- Sits between rod and piston in a 16 mm air cylinder; carries a switch magnet and strikes the end stop.
- Datum: the rod's shoulder. The stop face lies 2 mm in front of it.
- Rod 7.92 mm in front of the shoulder, spigot 5.98 mm behind it.
- Magnet: ring, 15 outside, 9 bore, 4 long, brittle, and not to be squeezed when the assembly is riveted. One of the two seats in each slide has none.
- The piston's flat front face bears on the rear end.
- Stop: a soft ring, 11.9 outside, 8.6 inside, about 400 N.
- At the end of stroke air enters from the bore wall beside this part and must pass it.
- Yearly need: 6,000.

The seat has to leave the magnet's field alone, so it is brass, which also turns fast. Hub, flange and bore are cut in one chucking.

The hub is 8.9 mm across and 4.1 long. The magnet is 4 long, so the piston clamps the hub and the 0.1 mm difference keeps the riveting force off the magnet, which is bonded on.

The flange is 3.5 thick and 14.5 mm across. It covers the whole stop ring and leaves 0.75 mm all round for incoming air. Its front has an 8 mm socket, 2 deep, that takes the rod's full diameter with 0.08 mm of play. Behind that a 6 mm bore fits the spigot with 0.02 mm of play and centres the seat. The same seat serves both bores, so there is only one part to make.

The part in CadQuery (millimetres):

```python
"""Magnet seat. z = 0 bears on the piston; the flange meets the bumper."""

import cadquery as cq

EDGE = 0.3  # broken edges and the mouths of holes
ROD_SIZE = 8
SPIGOT_SIZE = 6
SEAT_D, SEAT_FLANGE_L, SEAT_SOCKET_L = 14.5, 3.5, 2  # air from the bore wall passes round this flange
SEAT_HUB_D, SEAT_HUB_L = 8.9, 4.1  # the magnet is bonded on, and the riveting doesn't load it

hub = cq.Workplane("XY").circle(SEAT_HUB_D / 2).extrude(SEAT_HUB_L).edges("<Z").chamfer(EDGE)
flange = (
    cq.Workplane("XY", origin=(0, 0, SEAT_HUB_L))
    .circle(SEAT_D / 2)
    .extrude(SEAT_FLANGE_L)
    .edges("%CIRCLE")
    .chamfer(EDGE)
)

seat = (
    hub.union(flange)
    .faces(">Z")
    .workplane(origin=(0, 0, 0))
    .hole(SPIGOT_SIZE)
    .faces(">Z")
    .workplane(origin=(0, 0, 0))
    .cskHole(ROD_SIZE, ROD_SIZE + 2 * EDGE, 90, depth=SEAT_SOCKET_L)
)

result = seat
```
